A small shaft must join a gearhead to a mitre pinion in a crawler's track, and keep the gear's thrust off the gearhead.

All distances are from the gears' apex toward the motor.
- Pinion: 2.5 mm bore, from 2.9 to 5.5 mm; it must not turn or creep on the shaft.
- Bearing 3 × 6 × 2.5 mm, from 5.5 to 8.0 mm, located both ways on the shaft.
- Housing: a 5.2 mm hole from 8.0 to 9.0 mm, then a 6.5 mm bore.
- Gearhead shaft: 2 mm in diameter, tip at 11.6 mm. Its flat, 0.8 mm from the axis, runs back 3.9 mm. From 16.8 mm on it is 3 mm thick.
- A key can reach in from the side at 13.55 mm.
- Torque: 35 mNm rated, 47 mNm at stall, both ways. Thrust: 4 N toward the motor.
- 30 a year.

One piece of 303 does both jobs: a journal in front and a socket, or muff, behind. The muff's bore is turned first, and the shaft is then held by the muff for its seats, so both ends share one axis. Seat and journal are ground.

The pinion is pressed on a 2.52 mm seat, up to the shoulder at 5.5 mm. Gear and a 3.7 mm collar shut the bearing in between them, so thrust goes into the bearing and not into the gearhead. The seat is the thinnest section; stall torque shears it with 16 × 47/(π × 2.52³) = 15 MPa.

The muff is 5 mm across and ends at 16.3 mm, 0.5 mm short of the thick part. Its 2.02 mm bore is 5.8 mm deep and leaves 1.1 mm beyond the shaft's tip. An M1.6 set screw meets the middle of the flat. At stall the flat pushes on the rim of the screw's 0.8 mm point, 0.4 mm off centre, with about 118 N, and 1.5 mm of thread holds that.

The part in CadQuery (millimetres):

```python
"""Pinion shaft. The pinion is pressed to its shoulder, and shuts in the bearing that takes its thrust. A muff couples the other end to the gearhead."""

import cadquery as cq

SMALL_SCREW = 1.6
LEAD_IN = 0.3
PRESS = 0.02
AXLE_Y = 25  # the gears' apex lies this far ahead of the track's middle, from which MOTOR_FACE is measured
BOX = 13
SIDE_T = 2
SIDE_LIP = 0.5
SIDE_X = BOX / 2 + SIDE_T
ENCODER_END = 36.5
GEARHEAD_L = 17.2
MOTOR_L = 17
ENCODER_L = 8.2
MOTOR_FACE = ENCODER_END - ENCODER_L - MOTOR_L - GEARHEAD_L
OUTPUT_D = 2
OUTPUT_L = 7.5
OUTPUT_FLAT_L = 3.9
MITRE_FRONT = 2.9
PINION_BORE = 2.5
AXLE_D = 3
COLLAR_D = 3.7
BEARING_W = 2.5
BEARING_X = SIDE_X - SIDE_LIP - BEARING_W
HOUSING_LIP = 1
MUFF_D, MUFF_L, MUFF_BORE_L = 5, 7, 5.8  # the end of the pinion's shaft that takes the gearhead's


def turned(profile):
    """A solid of revolution about Z from (diameter, z) corners."""
    return (
        cq.Workplane("XZ")
        .polyline([(d / 2, z) for d, z in profile])
        .close()
        .revolve(360, (0, 0, 0), (0, 1, 0))
    )


MOTOR_Z = AXLE_Y + MOTOR_FACE
BEARING_BACK = BEARING_X + BEARING_W
MUFF_Z = BEARING_BACK + HOUSING_LIP + LEAD_IN
MUFF_END, MUFF_BORE, MUFF_SCREW_Z = MUFF_Z + MUFF_L, OUTPUT_D + PRESS, MOTOR_Z - OUTPUT_L + OUTPUT_FLAT_L / 2


def pinion_shaft_profile():
    tight = PINION_BORE + PRESS
    return [(tight - LEAD_IN, MITRE_FRONT), (tight, MITRE_FRONT + LEAD_IN), (tight, BEARING_X), (AXLE_D, BEARING_X), (AXLE_D, BEARING_BACK), (COLLAR_D, BEARING_BACK),
            (COLLAR_D, MUFF_Z), (MUFF_D, MUFF_Z), (MUFF_D, MUFF_END)]


floor = MUFF_END - MUFF_BORE_L
shaft = turned([(0, MITRE_FRONT), *pinion_shaft_profile(), (MUFF_BORE + 2 * LEAD_IN, MUFF_END), (MUFF_BORE, MUFF_END - LEAD_IN), (MUFF_BORE, floor), (0, floor - LEAD_IN * MUFF_BORE)])
screw_hole = cq.Workplane("YZ", origin=(0, 0, MUFF_SCREW_Z)).circle(SMALL_SCREW / 2).extrude(MUFF_D / 2)

result = shaft.cut(screw_hole)
```
